Each folding arm of a quadcopter swings on an upright post between two frame plates, whose inner faces must be held 22 mm apart; both plates are 2 mm thick and have a 2.7 mm hole on the post's axis, and a 0.46 mm leaf spring lies under the lower one on the same screw. The arm's glass-filled nylon swivel has a 5.1 mm bore through two cheeks, each 3.6 mm thick and 0.1 mm clear of its plate, and turns 45 degrees by hand. If someone forces the arm against its latch, the lower cheek pushes sideways on the post with up to 350 N; 2,000 posts are needed a year, for outdoor use.

The post is spacer, bearing and anchor for two screws at once. I turn it from stainless steel 303, which cuts freely, doesn't rust and resists wear from the glass in the nylon better than bare aluminium.

It is 5 mm in diameter, for 0.1 mm of play in the swivel, and 22 mm long, so that its faced ends set the plates' distance. Each end has an M2.5 hole, 6.5 mm deep. A 6 mm screw through plate and leaf still gets 3.5 mm of thread, and the middle 9 mm of the post stays solid.

The cheeks bear near the ends, where the post is hollow. There the section is 14.7 mm², so 350 N gives 24 MPa in shear. Chamfers of 0.3 mm on the outer edges lead the swivel on.

The model, in FreeCAD:

```python
"""Pivot post."""

import FreeCAD as App
import Part
from FreeCAD import Vector

EDGE = 0.3
TAPPED = 6.5
M25 = 2.5
GAP = 22
POST_D = 5

piece = Part.makeCylinder(POST_D / 2, GAP)
rims = [e for e in piece.Edges if isinstance(e.Curve, Part.Circle)]
piece = piece.makeChamfer(EDGE, rims)
piece = piece.cut([
    Part.makeCylinder(M25 / 2, TAPPED),
    Part.makeCylinder(M25 / 2, TAPPED, Vector(0, 0, GAP - TAPPED)),
])

result = piece
Part.show(result)
```
